This part closes the top and both sides of a mains heater's box, lets cooling air in and carries the handle. The chassis under it is 131.8 mm wide and 236 mm long. Heights are from the bench: the chassis floor is at 9 mm, its end walls reach 73.3 mm and have top corners of 2.5 mm radius, and M3 threads sit in its sides at 16 mm, 70 mm either side of mid-length. Side flanges rise to 21 mm, and to 70 mm beyond 103 mm from mid-length; between those ends and above the flanges, the parts inside stay within 60 mm of the centre plane. Fittings stand up to 6 mm out of the end walls and need shielding. Two M4 screws, 50 mm either side of mid-length, pull upward with 20 N each. The sides slide along a shelf, at least 15 cm² of air must enter, no finger may, and our forming tools make straight flanks only. Hands touch the cover, so it must be earthed to the chassis. We need 3000 a year.

A U of 1.2 mm steel does all of this in one piece: turret-punched, embossed, folded and powder coated. It is 135 mm wide, which leaves 0.4 mm a side over the chassis, and 250 mm long, so it overhangs each end wall by 7 mm and covers the 6 mm fittings.

Air enters by four louvres a side, pressed inward so that they can't catch on the shelf. Each is 86 x 10 mm and 2.8 mm deep with 45 degree flanks, and reaches in to 63.5 mm from the centre plane, clear of the parts at 60. A mouth of 83 x 3 mm is cut through the lower flank; eight give about 20 cm², and 3 mm stops a finger. The louvres end 102 mm from mid-length, just short of the chassis posts.

The side holes are 3.8 mm for M3 screws, which takes up the play of the folds. A toothed washer under each of these screws' heads bites through the coat and earths the cover to the chassis. The lower corners are cut off by 3 mm and the rims broken by 0.2 mm.

CAD program (build123d, mm):

```python
"""Cover."""

from build123d import *

WIDTH, LENGTH, HEIGHT = 135, 250, 75
MID = LENGTH / 2
CLEAR_M4 = 4.5
COVER_T, COVER_R, COVER_Z, COVER_CORNER, EDGE_BREAK = 1.2, 2.5, 10, 3, 0.2
LOUVRE_L, LOUVRE_W, LOUVRE_H = 86, 10, 2.8
MOUTH_L, MOUTH_W, MOUTH_DROP = 83, 3, 3.6
LOUVRES = [(MID + y, z) for y in (-59, 59) for z in (27.5, 48)]
SIDE_SCREWS = [(MID + y, 16) for y in (-70, 70)]
SIDE_HOLE = 3.8
HANDLE_SPAN = 100
HANDLE_FEET = [(0, MID + side * HANDLE_SPAN / 2) for side in (-1, 1)]


def level(z):
    return Plane.XY.offset(z)


def channel(width, height, t, r):
    """Section of a bent U that stands on the x axis."""
    with BuildSketch() as section:
        Rectangle(width, height, align=(Align.CENTER, Align.MIN))
        with Locations((0, t)):
            Rectangle(width - 2 * t, height, align=(Align.CENTER, Align.MIN), mode=Mode.SUBTRACT)
        fillet(section.vertices().group_by(Axis.Y)[1], r)
        fillet(section.vertices().group_by(Axis.Y)[0], r + t)
    return section.sketch


def louvre():
    """The room under a round-ended scoop that lies along x and rises to +z."""
    with BuildPart() as scoop:
        with BuildSketch():
            SlotOverall(LOUVRE_L, LOUVRE_W)
        extrude(amount=LOUVRE_H, taper=45)  # the turret's forms have straight flanks
    return scoop.part


def on_sides(x, places):
    # Places (y, z) on both sides of the box, facing inward
    return [Plane((side * x, y, z), x_dir=(0, -side, 0), z_dir=(-side, 0, 0)).location
            for side in (1, -1) for y, z in places]


scoop = louvre()
with BuildPart() as cover:
    with BuildSketch(Plane.XZ), Locations((0, HEIGHT)):
        add(channel(WIDTH, HEIGHT - COVER_Z, COVER_T, COVER_R), rotation=180)
    extrude(amount=-LENGTH)
    chamfer(cover.edges().filter_by(Axis.X).group_by(Axis.Z)[0], COVER_CORNER)
    rim = cover.edges() - cover.edges().filter_by(Axis.Y).filter_by_position(Axis.Z, HEIGHT / 2, HEIGHT)
    chamfer(rim.filter_by(lambda edge: edge.length > 2 * COVER_T), EDGE_BREAK)
    with Locations(on_sides(WIDTH / 2 - COVER_T, LOUVRES)):
        add(scoop)
    with Locations(on_sides(WIDTH / 2, LOUVRES)):
        add(scoop, mode=Mode.SUBTRACT)
    with BuildSketch(Plane.YZ), Locations(LOUVRES), Locations((0, -MOUTH_DROP)):
        SlotOverall(MOUTH_L, MOUTH_W)
    extrude(amount=WIDTH, both=True, mode=Mode.SUBTRACT)
    with Locations(on_sides(WIDTH / 2 - COVER_T, SIDE_SCREWS)):
        Hole(SIDE_HOLE / 2, COVER_T)
    with Locations(level(HEIGHT)), Locations(HANDLE_FEET):
        Hole(CLEAR_M4 / 2, COVER_T)

result = cover.part
```
